We need the 96-well plate of a lidded cell-culture set, 5 million a year, read through its floors. Heights are from the bench, plan sizes centred.

- Footprint 127.76 x 85.48 mm, top at 14.35. Unbroken flange 6.10 high, ledge at least 1.27.
- Wells 8 x 12 at 9.00, each 340 µL or more, with a 5.5 mm flat window. Spills must not reach neighbours.
- A 111 x 75 heater block rises to the floors, which stay at least 1 mm up.
- The lid is 124.6 x 82.6 inside, A1 corner cut 6.6. Its edge hangs at 7.35 and it rests on the outer wall's top.
- The plate stacks on a lid ridge 1.0 high, 124.3 x 82.3 at its root, with a 30° outer flank and 0.5 crest.

Grippers squeeze the long sides with 26 N; the stack above weighs 8 N. Gamma sterilised, used at up to 45 °C. Limit: 50 g.

Clear floors, gamma and this volume point to injection-moulded medical polystyrene.

Bores 6.9 mm wide and 10.9 mm deep hold 385 µL. With 1° of draft they keep a 6.1 mm flat window. The 1.15 mm floor has its underside at 2.30 mm.

Solid plastic between the wells would add about 19 g to a 43 g plate, so 77 pockets open upward there. They also catch spills, helped by rims 1 mm proud of the ledge.

The upper wall, 123.7 x 81.7 mm, leaves the lid's skirt 0.45 mm or more a side. Its bevelled top leads the lid on, and its cut corner keys it.

Ten 0.8 mm ribs carry the squeeze from wall to wells. Their lower edges rise inward, clear of the heater. Lugs below them end 1.0 mm above the bench, so they stand on the ridge's crest while the flange stands beside it.

The gate sits in a dimple under the middle pocket, off the windows and above the heater's contact plane.

CAD program (build123d, mm):

```python
"""Plate."""

from math import radians, sqrt, tan
from build123d import *

WALL = 1.2
DRAFT = 1  # walls and bores
FINE_DRAFT = 0.5  # well tubes, pockets, ribs and the outside of the lid
RIM_DRAFT = 3  # inside of the rim and its pads
INSIDE_R, EDGE_R = 0.6, 0.3
LEAD_ANGLE = 30  # from upright: every lead-in is steep enough to slide under a piece's own weight
LEAD_H = 0.6  # on the plate's rim and again in the lid's mouth
DIMPLE_ANGLE = 118  # each gate ends in a conical dimple, with a dome behind it to keep the wall even
BASE_L, BASE_W, BASE_R = 127.76, 85.48, 3.18
FLANGE_H = 6.1
SHOULDER_Z = FLANGE_H - WALL
HEIGHT = 14.35
BODY_L, BODY_W, BODY_R = 123.7, 81.7, 1.2
KEY = 6.4  # cut corner at A1
RIM_H = 1  # the wall and the wells stand this far above the ledge
LEDGE_Z = HEIGHT - RIM_H
CHANNEL_Z = LEDGE_Z - WALL
COLUMNS, ROWS, PITCH = 12, 8, 9
FIELD_L, FIELD_W = (COLUMNS - 1) * PITCH, (ROWS - 1) * PITCH
WELL_D, BORE_D = 8.3, 6.9
WELL_DEPTH, WELL_FOOT_R = 10.9, 0.2  # 385 microlitres to the brim
FLOOR = 1.15  # optical floor, which also closes the pockets
FLOOR_Z = HEIGHT - WELL_DEPTH
UNDERSIDE_Z = FLOOR_Z - FLOOR
WEB, WEB_FOOT = 0.7, 0.9  # webs between neighbouring wells, as thin as the tubes, at the ledge and at the floor
PLATE_DIMPLE_D = 3  # under the middle pocket, clear of the four windows round it
RIB = 0.8
RIB_ROOT_R = 0.3  # where a rib runs in between two wells
RIB_X, RIB_Y = 4 * PITCH, 3 * PITCH
PAD_L, PAD_W = 2.4, 0.8
LUG_L = 3.4  # spans the ridge of a lid below, or the rim of an open plate
NEST = 1  # height of the lugs above the bench and of the lid's ridge, so lugs and flange bear together
SERRATIONS, SERRATION_PITCH, SERRATION_DEPTH = 62, 0.75, 0.25  # in each half of a band
GRIP_GAP, GRIP_Z = 4.8, 0.5
STANDING = (Align.CENTER, Align.CENTER, Align.MIN)
HANGING = (Align.CENTER, Align.CENTER, Align.MAX)


def lean(height, angle=DRAFT):
    """How far a drafted wall moves in over that height."""
    return height * tan(radians(angle))


def extrude_down(top, bottom, taper, mode=Mode.ADD):
    """Extrudes the last sketch between two heights, narrowing downward."""
    prism = extrude(amount=top - bottom, taper=taper, mode=Mode.PRIVATE)
    return mirror(prism, Plane.XY.offset(top / 2), mode=mode)


def web_radius(tube_d, web):
    """Radius of the hollow sides of a web that blends into two neighbouring tubes."""
    return (PITCH ** 2 + web ** 2 - tube_d ** 2) / (4 * (tube_d - web))


def dimple_depth(d):
    """Depth of a gate's dimple, and height of its dome."""
    return d / 2 / tan(radians(DIMPLE_ANGLE / 2))


def keyed(length, width, key, radius, inset=0):
    """A rectangle with its A1 corner cut off, drawn inset all round."""
    with BuildSketch() as outline:
        Rectangle(length - 2 * inset, width - 2 * inset)
        chamfer(outline.vertices().group_by(Axis.X)[0].sort_by(Axis.Y)[-1], key - inset * (2 - sqrt(2)))
        fillet(outline.vertices(), radius)
    return outline.sketch


def on_walls(length, width, xs, ys):
    """Places on the long sides at xs and the short sides at ys, each with its y axis pointing inward."""
    return Locations(*[Location((x, -side * width / 2), 90 - 90 * side) for x in xs for side in (1, -1)],
                     *[Location((side * length / 2, y), 90 * side) for y in ys for side in (1, -1)])


at_ribs = (-RIB_X, 0, RIB_X), (-RIB_Y, RIB_Y)
scallop_r = web_radius(WELL_D, WEB)

with BuildPart() as bore:
    Cone(BORE_D / 2 - lean(WELL_DEPTH), BORE_D / 2, WELL_DEPTH, align=HANGING)
    fillet(bore.edges().sort_by(Axis.Z)[0], WELL_FOOT_R)

# Outline of the well block, scalloped round the outer wells
with BuildSketch() as block:
    Rectangle(FIELD_L, FIELD_W)
    with GridLocations(PITCH, PITCH, COLUMNS, ROWS):
        Circle(WELL_D / 2 + scallop_r)
    offset(amount=-scallop_r)

# The ribs blend into the block, and their lower edges rise toward it, so that they join it above the optical floors
with BuildPart() as ribs:
    with BuildSketch():
        add(block.sketch)
        offset(amount=RIB_ROOT_R)
        with GridLocations(RIB_X, 0, 3, 1):
            Rectangle(RIB + 2 * RIB_ROOT_R, BODY_W - WALL)
        with GridLocations(0, 2 * RIB_Y, 1, 2):
            Rectangle(BODY_L - WALL, RIB + 2 * RIB_ROOT_R)
        offset(amount=-RIB_ROOT_R)
    extrude_down(CHANNEL_Z, UNDERSIDE_Z, FINE_DRAFT)
    with BuildSketch(Plane.XY.offset(UNDERSIDE_Z)):
        Rectangle(BODY_L - 2 * WALL, BODY_W - 2 * WALL)
    with BuildSketch(Plane.XY.offset(SHOULDER_Z)):
        Rectangle(FIELD_L, FIELD_W)
    loft(ruled=True, mode=Mode.SUBTRACT)

with BuildPart() as plate:
    # Flange, and upper wall with a lead-in for the lid
    with BuildSketch():
        RectangleRounded(BASE_L, BASE_W, BASE_R)
    extrude(amount=FLANGE_H, taper=DRAFT)
    fillet(plate.edges().group_by(Axis.Z)[-1], EDGE_R)
    with BuildSketch(Plane.XY.offset(FLANGE_H)):
        add(keyed(BODY_L, BODY_W, KEY, BODY_R))
    extrude(amount=HEIGHT - LEAD_H - FLANGE_H, taper=DRAFT)
    extrude(plate.faces().sort_by(Axis.Z)[-1], amount=LEAD_H, taper=LEAD_ANGLE)

    # Hollow underside
    with BuildSketch():
        RectangleRounded(BASE_L - 2 * WALL, BASE_W - 2 * WALL, BASE_R - WALL)
    extrude(amount=SHOULDER_Z, taper=DRAFT, mode=Mode.SUBTRACT)
    fillet(plate.edges(Select.LAST).group_by(Axis.Z)[-1], EDGE_R)
    with BuildSketch(Plane.XY.offset(SHOULDER_Z)):
        add(keyed(BODY_L, BODY_W, KEY, INSIDE_R, WALL))
    extrude(amount=CHANNEL_Z - SHOULDER_Z, taper=DRAFT, mode=Mode.SUBTRACT)
    fillet(plate.edges(Select.LAST).group_by(Axis.Z)[-1], EDGE_R)

    # Recessed ledge, with a pad inside the rim at each rib
    with BuildSketch():
        add(keyed(BODY_L, BODY_W, KEY, INSIDE_R, WALL))
        with on_walls(BODY_L - 2 * WALL, BODY_W - 2 * WALL, *at_ribs):
            RectangleRounded(PAD_L, 2 * PAD_W, EDGE_R, mode=Mode.SUBTRACT)
    extrude_down(HEIGHT, LEDGE_Z, RIM_DRAFT, Mode.SUBTRACT)

    # Grip serrations; the far band matches the near one
    grooves = [side * (GRIP_GAP / 2 + (i + 0.5) * SERRATION_PITCH) for i in range(SERRATIONS) for side in (1, -1)]
    with BuildSketch(Plane.XY.offset(GRIP_Z)):
        with Locations([(x, lean(GRIP_Z) - BASE_W / 2) for x in grooves]):
            RegularPolygon(SERRATION_DEPTH, 4)
    band = extrude(amount=FLANGE_H, dir=(0, lean(1), 1), mode=Mode.PRIVATE)
    with PolarLocations(0, 2):
        add(band, mode=Mode.SUBTRACT)

    # Well block and ribs
    with BuildSketch():
        add(block.sketch)
    extrude_down(CHANNEL_Z, UNDERSIDE_Z, FINE_DRAFT)
    add(ribs.part)

    # Stacking lugs, which carry the ribs on into the flange
    with BuildSketch():
        with on_walls(BASE_L - WALL, BASE_W - WALL, *at_ribs):
            Rectangle(RIB - 2 * lean(CHANNEL_Z - SHOULDER_Z, FINE_DRAFT), LUG_L, align=(Align.CENTER, Align.MIN))
    extrude_down(SHOULDER_Z, NEST, FINE_DRAFT)

    # Pockets between the wells, open upward
    for z, web in ((LEDGE_Z, WEB), (FLOOR_Z, WEB_FOOT)):
        tube_d = WELL_D + 2 * lean(LEDGE_Z - z, FINE_DRAFT)
        with BuildSketch(Plane.XY.offset(z)):
            Rectangle(PITCH, PITCH)
            with GridLocations(PITCH, PITCH, 2, 2):
                Circle(tube_d / 2 + web_radius(tube_d, web), mode=Mode.SUBTRACT)
            offset(amount=web_radius(tube_d, web))
    pocket = loft(ruled=True, mode=Mode.PRIVATE)
    with GridLocations(PITCH, PITCH, COLUMNS - 1, ROWS - 1):
        add(pocket, mode=Mode.SUBTRACT)

    # Raised rims and bores
    with Locations((0, 0, HEIGHT)), GridLocations(PITCH, PITCH, COLUMNS, ROWS):
        Cone(WELL_D / 2, WELL_D / 2 - lean(RIM_H), RIM_H, align=HANGING)
        add(bore.part, mode=Mode.SUBTRACT)

    # Gate dimple and dome
    for z, mode in ((UNDERSIDE_Z, Mode.SUBTRACT), (FLOOR_Z, Mode.ADD)):
        with Locations((0, 0, z)):
            Cone(PLATE_DIMPLE_D / 2, 0, dimple_depth(PLATE_DIMPLE_D), align=STANDING, mode=mode)

result = plate.part
```
